This hub carries the inboard bearing of a sealed, motor-driven field robot wheel. Distances run along the axle from the tyre's middle.

- Bearing 6205 (25 x 52 x 15) lies from 68 to 83. Its outer ring turns with the wheel and must be held both ways, as it locates the wheel.
- The wheel's cover plate is 5 thick, from 41 to 46, with a 94 mm bore and six 6.6 mm holes on a 108 circle.
- The ring gear, also bored 94, lies against the plate's inner face from 33 to 41, with M6 threads on that circle. It must run true to the bearing.
- A 118 x 2 O-ring seals hub to plate. A 45 mm press-in cap closes the outer end over the axle, which ends at 95. An M6 membrane vent needs a place.

Loads: 2.1 kN radial, 850 N axial, 110 N m. Mud outside, grease inside, up to 80 °C. 120 a year.

Everything here depends on the ring gear running true to the bearing, so one pilot of 93.96 mm centres both gear and plate. It is turned in the same chucking as the bearing seat. It reaches from 36 to 46, which gives 5 mm in each.

The bearing sits between a shoulder at 83 and a circlip in a 55 mm groove. The boss is 66 across and leaves 5.5 mm of wall at that groove. Beyond the shoulder, a 45 mm bore takes the cap.

6061 turns quickly and keeps the wheel light, but it grows more than the bearing. The seat is 0.028 tight, and that is gone about 49 K warmer, so the ring also gets retaining compound.

A 7 mm flange, 128 across, takes the six screws. 110 N m on their circle is 340 N each. The O-ring's groove, 2.7 x 1.5, lies outside the screws, so these need sealing washers. The M6 vent hole goes through between boss and screws. Black anodising protects the outside.

The model, in build123d:

```python
"""Inner hub. Its pilot centres both the cover and the ring gear on the bearing."""

import math
from build123d import *

CLEAR = {3: 3.4, 4: 4.5, 5: 5.5, 6: 6.6, 8: 9, 10: 11}
WHEEL_PRESS = 0.014
COVER_IN = 41
COVER_T = 5
HUB_D, HUB_PILOT, HUB_PCD, HUB_SCREWS = 128, 94, 108, 6
INNER_HUB = (7, 66, 92)
WHEEL_BEARING = (25, 52, 15, 33.6)
CAP_D = 45
INNER_BEARING_Z = 68
WHEEL_VENT_R = 41
HUB_RING = 118
RING_GROOVE = (2.7, 1.5)
CIRCLIP = (55, 2, 4.7, 6.7)
CIRCLIP_GROOVE = 2.15
BEARING_OUT = INNER_BEARING_Z + WHEEL_BEARING[2]
TOP = (Align.CENTER, Align.CENTER, Align.MAX)
X, Y, Z = Vector(1, 0, 0), Vector(0, 1, 0), Vector(0, 0, 1)


def outline(*points):
    with BuildSketch() as sketch:
        Polygon(*points, align=None)
    return sketch.sketch


def ring_of(count, pcd, start=0):
    return [(pcd / 2 * math.cos(a), pcd / 2 * math.sin(a)) for a in (math.radians(start + k * 360 / count) for k in range(count))]


def facing(at, way):
    """The plane of a face that looks this way; its axes are the two others, in the order x, y, z."""
    way = Vector(way)
    return Vector(at), way, [v for v in (X, Y, Z) if abs(v.dot(way)) < 0.5]


def spots_on(face, spots):
    at, way, (u, v) = face
    return [Plane(at + u * a + v * b, z_dir=way).location for a, b in spots]


def drill(face, spots, d, depth):
    with Locations(*spots_on(face, spots)):
        Cylinder(d / 2, depth, align=TOP, mode=Mode.SUBTRACT)


def up(z=0):
    return facing((0, 0, z), Z)


def turned(*points):
    revolve(Plane.XZ * outline(*points), Axis.Z)


def rims(part, *circles):
    """The round edges about z with these radii and heights."""
    return [e for e in part.edges().filter_by(GeomType.CIRCLE) if any(abs(e.radius - r) < 0.02 and (e.arc_center - Vector(0, 0, z)).length < 0.02 for r, z in circles)]


COVER_OUT = COVER_IN + COVER_T
HUB_HOLES = ring_of(HUB_SCREWS, HUB_PCD)


def ring_groove(bore, face, way):
    """For an O-ring, in a face at this height that looks up (1) or down (-1)."""
    width, depth = RING_GROOVE
    revolve(Plane.XZ * outline(*[(bore / 2 + r, face - way * z) for r, z in ((0, 0), (width, 0), (width, depth), (0, depth))]), Axis.Z, mode=Mode.SUBTRACT)


flange, boss, end = COVER_OUT + INNER_HUB[0], INNER_HUB[1] / 2, INNER_HUB[2]
pilot, seat, nose, back = HUB_PILOT / 2 - 0.02, WHEEL_BEARING[1] / 2 - WHEEL_PRESS, COVER_IN - 5, BEARING_OUT
with BuildPart() as p:
    turned(
        (seat + 0.5, nose), (pilot, nose), (pilot, COVER_OUT), (HUB_D / 2, COVER_OUT), (HUB_D / 2, flange), (boss, flange), (boss, end),
        (CAP_D / 2, end), (CAP_D / 2, back), (seat, back), (seat, INNER_BEARING_Z - 8), (seat + 0.5, INNER_BEARING_Z - 9.5),
    )
    chamfer(rims(p.part, (pilot, nose), (CAP_D / 2, end)), 0.6)
    chamfer(rims(p.part, (HUB_D / 2, flange), (boss, end)), 1.5)
    drill(up(INNER_BEARING_Z), [(0, 0)], CIRCLIP[0], CIRCLIP_GROOVE)
    ring_groove(HUB_RING, COVER_OUT, -1)
    drill(up(flange), HUB_HOLES, CLEAR[6], INNER_HUB[0])
    drill(up(flange), [(0, WHEEL_VENT_R)], 6, flange - nose)

result = p.part
```
